- Closes the outer side of a camera yoke's arm on a drone. Under one cap is the tilt motor, under the other the leads that enter the camera.
- Datum: the tilt axis, on the arm's flat outer face, which is round and 68 mm across.
- That face has a ring groove 1 mm deep, from 60.7 to 65.3 mm in diameter.
- Two pilot holes for 2.2 mm tapping screws lie 25.5 mm from the axis, at 45° and 225°. The screws are 9.5 mm long. The arm is 7 mm thick there, and the camera turns 1 mm behind it.
- The motor stands 8 mm out and is 37 mm across; two ears reach 25 mm from the axis at 0° and 180°. The leads need about 9 mm.
- No load but wind and knocks; spray and rain. The camera is stabilised, so low mass helps.
- 600 a year, one shape for both sides.

One shape must clear both a motor and a loop of leads, so the cap is a plain dome: 65 mm across and 12 mm high, with 2 mm of wall that thins to 1.7 mm at the foot of its slope. That leaves 10 mm inside, over the 8 mm motor and the 9 mm the leads need. A large radius rounds the shoulder.

The rim reaches 1 mm below the face into the ring groove. This centres the cap and makes a stepped path for water, without a separate seal.

Two posts, 7.6 mm across, stand inside at the screws, clear of motor and ears. The screw heads sink through them to a seat 3 mm above the face, so 6.5 mm of each screw reaches into the arm.

At 600 a year I print it in PA12 powder. The posts and the inward-sloping wall need no tool, and the nylon is light and tough enough for knocks.

The part in build123d (millimetres):

```python
"""Cheek cap."""

import math
from build123d import *

CHEEK_R = 34
CHEEK_CAP_H = 12
CHEEK_SCREW_R, CHEEK_SEAT = 25.5, 3
UP = (Align.CENTER, Align.CENTER, Align.MIN)


def polar(r, angle, side=0):
    """The point r along a ray at that angle, and side to the left of it."""
    c, s = math.cos(math.radians(angle)), math.sin(math.radians(angle))
    return (r * c - side * s, r * s + side * c)


def ring_of(r, count, start=0):
    return [polar(r, start + 360 * k / count) for k in range(count)]


CHEEK_SCREWS = ring_of(CHEEK_SCREW_R, 2, 45)


def cheek_dome(wall):
    r = CHEEK_R - 1.5
    with BuildPart() as dome:
        with BuildSketch(Plane.XZ):
            Polygon((0, -1), (r - wall, -1), (r - wall, 1), (r - 7 - wall * 0.6, CHEEK_CAP_H - wall), (0, CHEEK_CAP_H - wall), align=None)
            fillet(vertices().group_by(Axis.Y)[-1].sort_by(Axis.X)[-1], 12 - wall)
        revolve(axis=Axis.Z)
    return dome.part


with BuildPart() as cap:
    add(cheek_dome(0))
    add(cheek_dome(2), mode=Mode.SUBTRACT)
    with Locations(*CHEEK_SCREWS):
        Cylinder(3.8, CHEEK_CAP_H, align=UP)
    add(cheek_dome(0), mode=Mode.INTERSECT)
    with Locations(*[(x, y, CHEEK_CAP_H) for x, y in CHEEK_SCREWS]):
        CounterBoreHole(1.3, 2.4, CHEEK_CAP_H - CHEEK_SEAT)

result = cap.part
```
